This piece closes the rear of a door latch, carries its springs and a pivoting dog, and hooks the latch to the lock's chassis; 100,000 a year. Measured from the knob axis along the bolt, with y up, it sits in a 22.2 mm case on a floor at 27.7 mm, windowed 12.3 mm wide to 11.05 mm radius; the chassis has two edges that run across the door's thickness at y = ±10 mm, between 23.4 and 24.4 mm, and if its clamping slips, a forced knob of 34 N m puts 1.4 kN on one. Three springs of 4.4 mm inside diameter start at 31 mm, at (x, y) = (7.5, 0), (-7.5, 0) and (0, 6.3), and the parts that press them come back to 47.3, 45.5 and 43.3 mm, the second needing a stop there; a 9.2 mm wide dog turns on a 2.5 mm pin at y = -5.6, 34.3 mm out, and a 2 mm tail with an 8.2 mm head must pass through the middle.

Pins, lugs and hooks on both sides of a disc would take many cuts, so I have it metal injection moulded in 42CrMo4 and drill only the pivot hole, slightly under 2.5 mm to grip the pin.

The disc is 22 mm across and 3.3 mm thick. Its slot is 2.4 x 8.7 mm, for the tail's head. Two horns run back to 21 mm, and grooves from 22.6 to 24.6 mm take the chassis edges. With 1.4 kN acting 5 mm from its root, a horn sees about 450 MPa. Mild steel would bend, and so would 42CrMo4 as sintered, which yields at about 400 MPa. The rings must therefore be hardened and tempered to about 1000 MPa tensile strength, which can still be drilled, and the alloy steel has to be proved at that load.

The spring pins taper from 3.8 to 3.2 mm, for moulding and to clear the coils. They are 15.8, 14.5 and 12 mm long: the second is the stop, and the others stay clear. Two lugs 9.6 mm apart hold the dog.

CAD program (OpenSCAD, mm):

```openscad
// Mounting ring. Guide pins for the springs and lugs for the dog; its two horns hook the chassis and keep it from turning.

$fn = 96;
eps = 0.01;

TIGHT = 0.02;  // a dowel's reamed hole is so much under size
CASE_D = 24.6;
CASE_BACK = 26.5;
CASE_T = 1.2;
HORN_HALF = 6;
HORN_FROM = 7.3;
HORN_NECK = 9.7;
HORN_R = 10.9;
HORN_TIP = 21;
HORN_GROOVE = [22.6, 24.6];
RING_FACE = 31;
GUIDE_D = 3.6;
GUIDE_L = [15.8, 14.5, 12];
GUIDE_X = 7.5;
GUIDE_Y = 6.3;
TAIL_T = 2;
TAIL_HALF = 2.5;
TAIL_HEAD = 4.1;
PIVOT_Z = 34.3;
PIVOT_Y = -5.6;
PIVOT_D = 2.5;
LUG_X = 7.5;
DEADLOCK_W = 9.2;
CASE_BORE = CASE_D - 2 * CASE_T;
CASE_FLOOR = CASE_BACK + CASE_T;
RING_R = CASE_BORE / 2 - 0.1;
RING_EDGE = CASE_FLOOR + CASE_T;
GUIDES = [[GUIDE_X, 0], [-GUIDE_X, 0], [0, GUIDE_Y]];
LUG_FROM = DEADLOCK_W / 2 + 0.2;

module rounded_rect(size, r) {
    offset(r = r) offset(delta = -r) square(size, center = true);
}

module ring() {
    rotate_extrude()
        polygon([
            [0, CASE_FLOOR],
            [RING_R - CASE_T, CASE_FLOOR],
            [RING_R, RING_EDGE],
            [RING_R, RING_FACE],
            [0, RING_FACE]
        ]);
}

module ring_slot() {
    translate([0, TAIL_HALF - TAIL_HEAD + 0.05, CASE_FLOOR - eps])
        linear_extrude(RING_FACE - CASE_FLOOR + 2 * eps)
            rounded_rect([TAIL_T + 0.4, 2 * TAIL_HEAD + 0.5], 0.2);
}

// The band across the case's floor in which the two horns stand
module horns() {
    translate([0, 0, HORN_TIP])
        linear_extrude(RING_EDGE - HORN_TIP)
            difference() {
                intersection() {
                    circle(r = HORN_R);
                    square([2 * HORN_HALF, CASE_D], center = true);
                }
                square([CASE_D, 2 * HORN_FROM], center = true);
            }
}

module horn_grooves() {
    groove_y = (HORN_NECK + CASE_D) / 2;
    for (y = [groove_y, -groove_y])
        translate([0, y, (HORN_GROOVE[0] + HORN_GROOVE[1]) / 2])
            rotate([90, 0, 90])
                linear_extrude(2 * CASE_D, center = true)
                    rounded_rect([CASE_D - HORN_NECK, HORN_GROOVE[1] - HORN_GROOVE[0]], 0.3);
}

module guides() {
    for (i = [0 : len(GUIDES) - 1])
        translate([GUIDES[i][0], GUIDES[i][1], RING_FACE - eps])
            cylinder(h = GUIDE_L[i] + eps, r1 = GUIDE_D / 2 + 0.1, r2 = GUIDE_D / 2 - 0.2);
}

module lugs() {
    lug_x = (LUG_FROM + LUG_X) / 2;
    for (x = [lug_x, -lug_x])
        translate([x, PIVOT_Y + 0.1, RING_FACE - eps])
            linear_extrude(PIVOT_Z + 3 - RING_FACE + eps)
                rounded_rect([LUG_X - LUG_FROM, 5.2], 0.5);
}

module pivot() {
    translate([0, PIVOT_Y, PIVOT_Z])
        rotate([0, 90, 0])
            cylinder(h = 2 * CASE_D, d = PIVOT_D - TIGHT, center = true);
}

difference() {
    union() {
        difference() {
            ring();
            ring_slot();
        }
        difference() {
            horns();
            horn_grooves();
        }
        guides();
        lugs();
    }
    pivot();
}
```
